A two-bladed drone propeller rocks 4° each way on a pin through its mast, and this plate is the upper side of its hub. Its underside lies 7 mm above the pin's axis. The blades turn on 6 mm shoulder bolts, 41 mm either side of the mast; each pulls outwards with 3 kN, shared with a second plate below. Two blocks between the plates have vertical 3.4 mm holes at ±12 mm along the blades and ±11.85 mm across. The mast is a 10 mm stem here, and a rubber ring of 26 mm outside diameter presses on the plate round it. Make 120 a year.

Half of 3 kN goes through each end of this plate. I cut it by water jet from 4 mm 7075, with ends rounded to 11 mm radius about the bolts; a laser would leave fine cracks in this alloy's edges, from which fatigue could start. Beside a bolt hole that leaves 16 × 4 mm, so 1,500 N makes 23 MPa, a low stress for a part loaded at every flight.

The bolt holes are reamed to 6.03 mm in a jig, so that both blades sit at the same radius with hardly any slack. The middle is 31 mm wide to take in the four screws.

Its centre hole is 13 mm. At 4° the upper face, 11 mm above the pin, moves 0.8 mm sideways, and the stem has 1.5 mm of room. The rubber ring still finds a broad seat.

CAD program (build123d, mm):

```python
"""Upper hub plate; x runs along the blades, z up from its underside, 7 mm above the pin's axis."""

from build123d import *

CLEAR = {2.5: 2.9, 3: 3.4, 4: 4.5, 5: 5.5, 6: 6.6}  # ISO 273 clearance holes
CORNERS = [(1, 1), (-1, 1), (-1, -1), (1, -1)]
HUB_PLATE_T = 4
CHEEK_Y = 11.85
CHEEK_SCREW_X = 12
HUB_W = 31
BLADE_BOLT_HOLE = 6.03
BLADE_BOLT_X = 41


def holes(points, d):
    """Round holes in the sketch being built."""
    with Locations(*points):
        Circle(d / 2, mode=Mode.SUBTRACT)


def outline(points, radius=0):
    """A polygon that faces up, with rounded corners."""
    area = sum(a[0] * b[1] - a[1] * b[0] for a, b in zip(points, [*points[1:], points[0]]))
    with BuildSketch() as sketch:
        Polygon(*(points if area > 0 else points[::-1]), align=None)
        if radius:
            fillet(sketch.vertices(), radius)
    return sketch.sketch


centre = 13
screws = CLEAR[3]

half = [(-BLADE_BOLT_X, 11), (-18, HUB_W / 2), (18, HUB_W / 2), (BLADE_BOLT_X, 11)]
with BuildPart() as part:
    with BuildSketch():
        add(outline([*half, *[(x, -y) for x, y in half[::-1]]]))
        with GridLocations(2 * BLADE_BOLT_X, 0, 2, 1):
            Circle(11)
            holes([(0, 0)], BLADE_BOLT_HOLE)
        holes([(0, 0)], centre)
        holes([(a * CHEEK_SCREW_X, b * CHEEK_Y) for a, b in CORNERS], screws)
    extrude(amount=HUB_PLATE_T)

result = part.part
```
